Under a drone's plywood floor, one structure must join four landing legs and carry a payload on four M4 threads in a 30 mm square, whose centre is the datum. The legs sit below it on two M5 each, put in from above, at 18 and 32 mm to each side, 129 mm aft and 151 forward; each foot stands 221 mm out, and 115 mm beyond its bolts, aft or forward, and pushes up with 365 N on landing, while the payload pulls down with 177 N. Bulkheads 6 mm thick, which may be slotted, face it at 174 mm aft and 184 forward; keep clear a 12 mm cable bush 72 forward and 1.5 to the right, 9 mm mounts in a 50 mm square about a point 72 forward on the centre line, and a 9 mm circle about each of the 5.7 mm screw heads 25 and 156 aft, 22 to each side. Yearly need: 40.

The legs try to bend whatever joins them: 365 N x 203 mm is 74 N m at the inner bolt. A flat plate under the floor resists this in the least height. At the front beam 52 mm of 6 mm plate, less a 5.5 mm hole, has a modulus of 279 mm³, so it sees about 265 MPa. That is close to the yield of 6061, but about half that of 7075-T6, which I choose.

Two cross beams take the legs, and a 34 mm spine joins them, passing between the 9 mm mounts. A 42 mm square pad on the spine leaves 4 mm of metal outside the payload's threads.

Level with the cable bush the spine is 46 mm wide over 30 mm of its length. On landing each pair of feet pushes up with 730 N about 75 mm beyond its bulkhead, which bends the spine with 55 N m, and the payload adds 10. Beside the bush's 12.2 mm hole a plain 34 mm spine would keep 21.8 mm of metal, with a modulus of 131 mm³, and see about 495 MPa, practically the yield of 7075-T6. At 46 mm, 33.8 mm is left, with a modulus of 203 mm³, and the stress is about 320 MPa, much as in the rest of the spine. The widening tapers off over 8 mm at each end, and so clears the mounts by 3 mm.

Each beam runs on to its bulkhead and ends in two tenons. A landing then goes into the bulkheads: the floor need not carry it, but does bend with the spine. The outline is cut by laser, with 10 mm fillets where the spine meets the beams and where its widening begins. Bolt holes are drilled, and the M4 threads for payload and floor screws tapped, in a jig.

CAD program (OpenSCAD, mm):

```openscad
// Leg frame. Two beams and a spine. Each beam runs on to the next bulkhead and is tenoned into it, so that the plywood floor need not carry a landing.

$fn = 96;
eps = 0.01;

GLUE = 0.15;  // bond line
FRAME_T = 6;
CRADLE_X = [-470, -190];
FAN_FRAME_X = 174;
TENON = [28, 42];  // from and to, across
FAN_TENON = [8, 20];
PAYLOAD_SQUARE = 30;
PAYLOAD_PAD = 42;
STACK_MOUNTS = [for (x = [25, 156], y = [22, -22]) [x, y]];
GEAR_X = -11;
LEG_X = 140;
BEAM = [38, 76, 6];
LEG_BOLT_Y = [18, 32];
BEAM_SCREW = [13, 32];
SPINE_W = 34;
BUSH = [12, 9];
BUSH_Y = 1.5;
APRON_Y = [33, 58];  // half width at the rear and at the front bulkhead
APRON_EDGE = 8;      // how far from the front one the plate stays so wide
PAN_X = -72;
// the spine's edge beside the bush: wider, to make up for the hole
SWELL = [for (p = [[-23, SPINE_W / 2], [-15, 23], [15, 23], [23, SPINE_W / 2]]) [PAN_X + p[0], p[1]]];
SIDES = [1, -1];

PAYLOAD_POSTS = [for (a = SIDES, b = SIDES) [a * PAYLOAD_SQUARE / 2, b * PAYLOAD_SQUARE / 2]];

BEAM_X = [for (s = SIDES) GEAR_X + s * LEG_X];
LEG_BOLTS = [for (x = BEAM_X, s = SIDES, y = LEG_BOLT_Y) [x, s * y]];
BEAM_SCREWS = [for (x = BEAM_X, s = SIDES) [x + s * BEAM_SCREW[0], -s * BEAM_SCREW[1]]];

front = CRADLE_X[1] + FRAME_T;
aprons = [
    [[BEAM_X[0] + BEAM[0] / 2 - 2, BEAM[1] / 2], [FAN_FRAME_X - GLUE, APRON_Y[0]]],
    [[front + GLUE, APRON_Y[1]], [front + APRON_EDGE, APRON_Y[1]], [BEAM_X[1] - BEAM[0] / 2 + 2, BEAM[1] / 2]]
];

// A rectangle by its edges.
module patch(x0, x1, y0, y1, radius = 0) {
    size = [abs(x1 - x0) - 2 * radius, abs(y1 - y0) - 2 * radius];
    translate([min(x0, x1) + radius, min(y0, y1) + radius])
        if (radius > 0)
            offset(r = radius) square(size);
        else
            square(size);
}

// The area between an edge and its mirror image across the x axis.
module band(edge) {
    polygon(concat(
        [for (p = edge) [p[0], -p[1]]],
        [for (i = [len(edge) - 1 : -1 : 0]) edge[i]]
    ));
}

module eyes(places, d) {
    for (p = places)
        translate([p[0], p[1], -eps])
            cylinder(d = d, h = BEAM[2] + 2 * eps);
}

// Overlaps the plate by eps at its root.
module tenons(x, length, tenon = TENON) {
    for (s = SIDES)
        patch(x - sign(length) * eps, x + length, s * tenon[0], s * tenon[1]);
}

module outline() {
    // inner corners along the spine, radius 10
    offset(r = -10) offset(delta = 10) {
        patch(BEAM_X[0], BEAM_X[1], -SPINE_W / 2, SPINE_W / 2);
        for (x = BEAM_X)
            patch(x - BEAM[0] / 2, x + BEAM[0] / 2, -BEAM[1] / 2, BEAM[1] / 2, 2);
        band(SWELL);
    }
    patch(-PAYLOAD_PAD / 2, PAYLOAD_PAD / 2, -PAYLOAD_PAD / 2, PAYLOAD_PAD / 2, 5);
    for (edge = aprons)
        band(edge);
    tenons(FAN_FRAME_X - GLUE, FRAME_T, FAN_TENON);
    tenons(front + GLUE, -FRAME_T);
}

difference() {
    linear_extrude(height = BEAM[2]) outline();
    eyes([for (p = STACK_MOUNTS) if (p[0] > BEAM_X[0]) p], 9);
    eyes(LEG_BOLTS, 5.5);
    eyes(concat(BEAM_SCREWS, PAYLOAD_POSTS), 4);
    eyes([[PAN_X, BUSH_Y]], BUSH[0] + 0.2);
}
```
